Each end of a pool robot's front brush hangs in a holder on the inside of a chassis cheek. Datum: the brush axis; x outward from the robot's middle plane.

- Cheek: inner face at x = 144.25 with 0.6 degrees of draft, outer face at x = 147. A slot 23.6 mm wide ends in a half round on the brush axis; the brush enters along it.
- Two 3.9 mm holes in the cheek for 3.5 x 13 mm screws from outside, 29 and 48 mm from the axis, on a line 15 degrees forward of vertical.
- Bushing: 19.1 mm outside, 12 mm long, with a key 2.2 mm wide; its flange rests at x = 128.5.
- Brush fingers, 38 mm radius, end at x = 123.5; the brush's 50 mm flange ends at x = 126.5.
- Up to 230 N across the axis when the brush jams, onto the slot's side and 20 degrees toward its closed end. The gear on its end must stay in mesh.
- One piece for both sides, in pool water: 60,000 a year.

Mesh depends on where the axis sits, and screws in 3.9 mm holes can shift by 0.2 mm. So the force must not go through them. A 23.4 mm spigot round the bushing's seat stands in the end of the cheek's slot with 0.1 mm a side, and bears before the screws do: 230 N on 23.4 x 2.75 mm is 3.6 MPa.

Round the seat is a 34 mm cup, and from it an arm runs up to the two screws. The arm steps inward at its head, which gives the upper screw a longer boss while staying clear of the fingers. It is symmetrical about its own line, so the same piece serves left and right.

It is moulded in acetal, hollowed from the cheek's side to 2.4 mm walls. Two slides form the slots in the arm's flanks. The mounting face leans with the cheek's draft, so the holder sits flat, and a keyway stops the bushing from turning. Each screw hole has a 45 degree lead-in at that face, 3.7 mm wide, as the plastic that a screw raises round a plain hole can hold the face off the cheek. The lead-ins are cut after the face: those at the bosses' full height end 1 mm beyond it, and go with the cut.

CAD program (CadQuery, mm):

```python
"""Brush holder. A cup for the bushing, and a slotted clip along +x that steps in to a head and is screwed to the cheek; one piece serves both sides.
Its spigot lies at the end of the cheek's slot, which sets the gear's distance and takes the tooth force.
The origin lies on the brush axis at the brief's x = 128.5; here z points outward and x runs up the arm."""

import math
import cadquery as cq

FRONT_AXLE = (0, 70)
MODULE = 2
RING_TEETH = 54
PINION_TEETH = 14
GEAR_OFFSET = MODULE * (RING_TEETH - PINION_TEETH) / 2
BRUSH_ANGLE = 233
BRUSH_AXIS = (GEAR_OFFSET * math.cos(math.radians(BRUSH_ANGLE)), FRONT_AXLE[1] + GEAR_OFFSET * math.sin(math.radians(BRUSH_ANGLE)))
FRONT_JOURNAL_R = 7
BRUSH_SEAT_R = 9.5
HOLDER_X = 128.5
HOLDER_SCREWS = (29, 48)
HOLDER_SPIGOT = 23.4
FLOOR = 14
CHEEK_X = 147
CHEEK_IN = 144.5
DRAFT = 0.6
SMALL = (2.7, 3.9, 7.2)


def tan(degrees):
    return math.tan(math.radians(degrees))


def outline(corners, inset=0):
    """The corners (u, v) of a closed counterclockwise line, drawn in by inset."""
    points = [cq.Vector(*c) for c in corners]
    tips = []
    for before, point, after in zip(points[-1:] + points[:-1], points, points[1:] + points[:1]):
        come, go = (point - before).normalized(), (after - point).normalized()
        tip = point + cq.Vector(-come.y - go.y, come.x + go.x) * (inset / (1 + come.dot(go)))
        tips.append((tip.x, tip.y))
    return tips


def rod(at, start, end, d, draft):
    """A round of diameter d at start; with draft it narrows toward end."""
    length = abs(end - start)
    direction = cq.Vector(0, 0, math.copysign(1, end - start))
    return cq.Workplane(obj=cq.Solid.makeCone(d / 2, d / 2 - length * tan(draft), length, cq.Vector(*at, start), direction))


def boss(at, tip, root, screw):
    """A screw boss with the cored hole for a thread-forming screw."""
    return rod(at, tip, root, screw[2], -DRAFT).cut(rod(at, tip, root, screw[0] + 0.15, DRAFT))


def cheek_inside(z):
    return CHEEK_IN - (z - FLOOR) * tan(DRAFT)


def bushing_key(play=0):
    u0, u1 = FRONT_JOURNAL_R + 1, BRUSH_SEAT_R + 0.85 + play
    return cq.Workplane("XY").center((u0 + u1) / 2, 0).rect(u1 - u0, 2 * (1.1 + play)).extrude(12, taper=DRAFT)


HOLDER_CUP, HOLDER_ARM, HOLDER_END = 34, [(0, -13.5), (58, -11), (58, 11), (0, 13.5)], CHEEK_X - HOLDER_X
HOLDER_STEPS, HOLDER_SLOT = [(-5, 3), (27, 3), (41, -3.5), (65, -1), (65, 25), (-5, 25)], (14, 36, 7, 12, 1)  # (along the arm, z)


def arm_section(z, inset, radius):
    corners = outline(HOLDER_ARM, inset)
    section = cq.Sketch().polygon(corners + corners[:1]).vertices(">X").fillet(radius)
    return section.moved(cq.Location((0, 0, z)))


def holder_body(inset=0):
    lean = 22 * tan(1)
    arm = (
        cq.Workplane("XY")
        .placeSketch(
            arm_section(17, inset, 3 - inset),
            arm_section(-5, inset + lean, max(3 - inset - lean, 0.3)),
        )
        .loft(ruled=True)
    )
    steps = (
        cq.Workplane("XZ")
        .polyline(outline(HOLDER_STEPS, inset))
        .close()
        .extrude(20, both=True)
        .edges("|Y")
        .edges(cq.selectors.NearestToPointSelector((27, 0, 3 + inset)))
        .fillet(2 + inset)
        .edges("|Y")
        .edges("<Z")
        .fillet(3 - inset)
    )
    return rod((0, 0), 17, inset, HOLDER_CUP - 2 * inset, 1).union(arm.intersect(steps))


def slot_section(y, grow=0):
    u0, u1, v0, v1, radius = HOLDER_SLOT
    section = cq.Sketch().rect(u1 - u0 + 2 * grow, v1 - v0 + 2 * grow).vertices().fillet(radius + grow)
    return section.moved(cq.Location(((u0 + u1) / 2, (v0 + v1) / 2, y)))


def holder_slot():
    return cq.Workplane("XZ").placeSketch(slot_section(8), slot_section(40, 32 * tan(1))).loft(ruled=True)


foot = cheek_inside(BRUSH_AXIS[1]) - HOLDER_X

cavity = holder_body(2.4)
for reach in HOLDER_SCREWS:
    cavity = cavity.cut(boss((reach, 0), 17, -4, SMALL))

slot = holder_slot()
holder = holder_body().cut(cavity).cut(slot).cut(slot.mirror("XZ"))

# the leaning face that lies on the cheek
leaning = cq.Plane(origin=(0, 0, foot - 0.05), xDir=(1, 0, -tan(DRAFT)), normal=(tan(DRAFT), 0, 1))
holder = holder.cut(cq.Workplane(leaning).rect(200, 200).extrude(20))

# the screw holes' lead-ins at the leaning face; each cone starts 0.5 mm above it, so that no film is left
for reach in HOLDER_SCREWS:
    mouth = foot - 0.05 - reach * tan(DRAFT)
    holder = holder.cut(rod((reach, 0), mouth + 0.5, mouth - 0.6, SMALL[0] + 2, 45))

holder = (
    holder.union(rod((0, 0), HOLDER_END, 0, HOLDER_SPIGOT, -DRAFT))
    .cut(rod((0, 0), 0, HOLDER_END, 2 * BRUSH_SEAT_R, DRAFT))
    .cut(bushing_key(0.1))
)

result = holder
```
